Seal wanted between a plastic connection box and the metal cover that carries its power plug, on a valve terminal that gets splashed.

Positions are from the box's centre, u across and v up, in mm.
- Recess in the box's face, 1.2 deep: u ±22.8, with straight sides up to v ±16.7 and bowed top and bottom reaching v ±20.1. The flat cover closes onto its rim.
- The box's inner room must stay open for plug and leads: 42 wide for v ±9.5; 31 wide up to v ±16.5; from there it narrows to 10 wide at v ±18.
- Four 2.9 screws at u ±18.8, v ±13.2 hold the cover. The lower two holes are open to the outside at their far ends.
- IP65, −5 to 50 °C, no inner pressure.
- The cover may come off to change the plug.
- 20,000 a year.

The screws stand in the corners and the room steps in round them, so the seal line follows the room's edge and passes inside all four screws. Water that creeps along a screw then stays outside the seal.

A moulded NBR sheet holds this stepped line in place, where a loose cord would have to be laid round each corner. It also lifts out whole when the plug is changed.

The web is 1.2 mm thick, like the recess, so the cover seats on the box's rim. A bead along the inner edge stands 0.36 mm higher and is squeezed by 0.36/1.56 = 23 %. It is 0.72 mm wide; at the sides the web is 1.7 mm wide.

The outline is 0.1 mm smaller than the recess all round, so that it drops in. Holes of 3.4 mm clear the screws and leave 1.6 mm of rubber towards the room, enough for the bead.

The model, in FreeCAD:

```python
"""Power gasket. The box's centre lies at x = 25, z = 24.3, with u along x and v along z; y runs from the cover into the box."""

import FreeCAD as App
import Part
from FreeCAD import Vector

WEB = 1.2
BEAD_W = 0.6
BEAD_RISE = 1.3
MODULE = 50
BOX_HALF = 23.7
BOX_Z = 24.3
BOX_SCREWS = [(MODULE / 2 + u, BOX_Z + v) for u in (-18.8, 18.8) for v in (-13.2, 13.2)]


def rounded(wire, r):
    """The face inside a wire at y = 0, with its corners rounded by r."""
    solid = Part.Face(wire).extrude(Vector(0, 1, 0))
    corners = [e for e in solid.Edges if abs(e.CenterOfMass.y - 0.5) < 0.001]
    solid = solid.makeFillet(r, corners)
    return [f for f in solid.Faces if abs(f.CenterOfMass.y) < 0.001][0]


def gasket(outline, window, screws, d, web=WEB):
    """A web that stands from y = 0 along y, with a sealing bead round the window"""
    top = web * BEAD_RISE
    bead = window.makeOffset2D(BEAD_W * web)
    bead = bead.translated(Vector(0, web, 0)).extrude(Vector(0, top - web, 0))
    seal = outline.extrude(Vector(0, web, 0)).fuse(bead)
    holes = [Part.makeCylinder(d / 2, top, Vector(x, 0, z), Vector(0, 1, 0)) for x, z in screws]
    return seal.cut([window.extrude(Vector(0, top, 0))] + holes).removeSplitter()


def box_outline(inset=0):
    half, corner, crown = BOX_HALF - inset, 17.6 - inset, 21 - inset
    edges = []
    for s in (1, -1):
        start, middle, end, below = [
            Vector(MODULE / 2 + s * u, 0, BOX_Z + s * v)
            for u, v in ((half, corner), (0, crown), (-half, corner), (-half, -corner))
        ]
        edges.append(Part.Arc(start, middle, end).toShape())
        edges.append(Part.LineSegment(end, below).toShape())
    return rounded(Part.Wire(edges), 1.5)


def box_room():
    quarter = [(21, 9.5), (15.5, 9.5), (15.5, 16.5), (5, 18)]
    half = quarter + [(-u, v) for u, v in quarter[::-1]]
    points = [Vector(MODULE / 2 + s * u, 0, BOX_Z + s * v) for s in (1, -1) for u, v in half]
    return rounded(Part.makePolygon(points + points[:1]), 1)


result = gasket(box_outline(1), box_room(), BOX_SCREWS, 3.4)
Part.show(result)
```
